Design the arm that carries one motor of a racing quadcopter. Crashes bend arms, so the owner must be able to swap one without dismantling the electronics.

From the craft's centre:
- Motor axis at (78, 78). Its 25 mm foot takes M3 screws in pairs 16 and 19 mm apart, at 45° to the arm. A rotating screw head and washer, 5.4 mm across, reach 2.5 mm below the foot. Four air notches in the foot lie along and across the arm.
- Two plates clamp the root, with M3 screws at (20, 22) and (15.25, 15.25). The second also holds the circuit boards and must stay in during a swap.
- The root stays within its own quarter; three more arms meet it.
- One shape serves all four corners, turned over at two.
- A light strip 7.5 mm wide lies along the top.
- Load: 11 N upward at the motor.
- 4,000 a year, used outdoors.

Stiffness for little weight, and a root that lets go of one screw, decide this part. It is routed from 4 mm aluminium 7075-T6 and anodised.

The beam is 8 mm wide, just wider than the light strip, and grows to 10 mm at the outer screw. There 11 N × 80.6 mm on 18.1 mm³ gives 49 MPa, about a tenth of yield. The tip rises about 0.6 mm.

The outer screw has a closed hole. The inner one sits in a 3.2 mm slot that runs out through the root, so the arm slides off it.

The motor pad is 26 mm across and blends into the beam with 12 mm radii. Its four slots each span both screw radii, 8 and 9.5 mm, so the motor fits whichever face is up. A 7 mm hole clears the turning screw head. Three 5 mm vents lie under the motor's notches; the side towards the root stays solid, because it carries the bending.

CAD program (OpenSCAD, mm):

```openscad
// Arm. Lies in the +x +y corner; it is turned over for the two corners beside it.

$fn = 96;

MOTOR_XY = 78;
POST_X = 20;
POST_Y = 22;
STACK_XY = 15.25;  // 30.5 x 30.5 flight stack pattern, M3
M3_CLEAR = 3.2;
ARM_ANGLE = atan2(MOTOR_XY - POST_Y, MOTOR_XY - POST_X);
ARM_REACH = norm([MOTOR_XY - POST_X, MOTOR_XY - POST_Y]);
ARM_T = 4;
ARM_W = 8;
ARM_ROOT_W = 10;
ARM_TAPER = 16;
ARM_PAD_D = 26;
ARM_FLARE = 12;
ARM_ROOT_GAP = 0.05;  // the roots butt together
ARM_ROOT_TIP = 4;
ARM_RELIEF = 7;
MOUNT_NEAR = 8;  // 16 x 19 motor mount, M3
MOUNT_FAR = 9.5;
ARM_VENT_D = 5;  // under the notches of the motor's base
ARM_VENT_R = 9;

waist = ARM_TAPER - ARM_REACH;
end = -2 * MOTOR_XY;
far = 2 * MOTOR_XY;
gap = ARM_ROOT_GAP;

// centre of the fillet between the arm's side and the motor pad
flare_y = ARM_W / 2 + ARM_FLARE;
flare_x = -sqrt(pow(ARM_PAD_D / 2 + ARM_FLARE, 2) - pow(flare_y, 2));
flare_end = atan2(-flare_y, -flare_x);
flare_steps = 16;

module along() {
    translate([MOTOR_XY, MOTOR_XY]) rotate(ARM_ANGLE) children();
}

// An M3 slot along x, between two centres
module slot(x1, x2) {
    hull() for (x = [x1, x2]) translate([x, 0]) circle(d = M3_CLEAR);
}

module outline() {
    side = concat(
        [[end, ARM_ROOT_W / 2], [-ARM_REACH, ARM_ROOT_W / 2], [waist, ARM_W / 2]],
        [for (i = [0 : flare_steps])
            let (a = -90 + (flare_end + 90) * i / flare_steps)
            [flare_x + ARM_FLARE * cos(a), flare_y + ARM_FLARE * sin(a)]]
    );
    n = len(side);
    polygon(concat(side, [for (i = [n - 1 : -1 : 0]) [side[i][0], -side[i][1]]]));
    circle(d = ARM_PAD_D);
}

module plan() {
    difference() {
        intersection() {
            along() outline();
            polygon([[gap, ARM_ROOT_TIP], [ARM_ROOT_TIP, gap], [far, gap], [far, far], [gap, far]]);
        }
        translate([POST_X, POST_Y]) circle(d = M3_CLEAR);
        // forked, so that an arm slides out and the boards stay
        translate([STACK_XY, STACK_XY]) rotate(ARM_ANGLE) slot(-2 * STACK_XY, 0);
        along() {
            circle(d = ARM_RELIEF);
            for (a = [45 : 90 : 315]) rotate(a) slot(MOUNT_NEAR, MOUNT_FAR);
            for (a = [-90, 0, 90]) rotate(a) translate([ARM_VENT_R, 0]) circle(d = ARM_VENT_D);
        }
    }
}

linear_extrude(height = ARM_T) plan();
```
